Two small glazed frames in a shop counter, a door and a fixed side window, hold their panes from inside. This strip retains a pane along each upright edge and must come off again when glass is replaced.

Datum: the bottom corner of the frame's rebate, on the glass side.

- The rebate is 6 mm wide. Behind the felted glass, 8 mm of depth remains to the frame's inner face.
- The rebate's full height is 564.8 mm in the door and 564 mm in the window. One strip should fit both.
- The strips along the top and bottom edges are shorter and end against this one.
- The heaviest pane weighs 2 kg and stands on the frame, not on the strip. The strip only keeps it from tipping inwards.
- It must not stand out into the opening or beyond the inner face.
- Indoors; 240 a year, four in each counter.

Nothing here carries weight, so the strip can be as small as the rebate allows: 6 × 8 mm in oak, to match the frame. It fills the space behind the glass and ends flush both ways.

It is 563.8 mm long. That leaves 0.2 mm in the window and 1 mm in the door, so a single length serves all four places. The upright strips run right into the corners and the short ones fit between them, which means only square saw cuts and no mitres.

The exposed corner has a 2 mm bevel. Besides softening the edge, it gives a thin brass pin a flat to enter at 45°. A pin started at the middle of the bevel leaves the strip 2 mm above the felt and goes on into the frame, clear of the glass. Pins without glue can be drawn again.

The pin holes are drilled in place, so the piece itself is a plain bevelled moulding, run in long lengths and sawn.

The model, in CadQuery:

```python
"""Stile bead, lying along X: Y = 0 is against the rebate's side and Z = 0 on the felt.

The origin is at mid-length, not at the datum in the rebate's bottom corner, half a length away.
"""

import cadquery as cq

HEIGHT = 910
FIT = 0.2
GROOVE = 6
LEG_H = 240
FRAME_T = 20
DECK = LEG_H + FRAME_T
SLIM = 20
TOP_T = 18
EAVES = HEIGHT - TOP_T
POST_H = EAVES - DECK
GLASS = 6
FELT = 1
GLASS_LIP = 4
SLIP_W, SLIP_BEVEL = SLIM - GLASS_LIP - GLASS - 2 * FELT, 2  # glazing beads
PANE_RAIL = 40

length = POST_H - 2 * (PANE_RAIL - GROOVE) - FIT

strip = (
    cq.Workplane("XY")
    .box(length, GROOVE, SLIP_W, centered=(True, False, False))
    .edges(">Y and >Z")
    .chamfer(SLIP_BEVEL)
)

result = strip
```
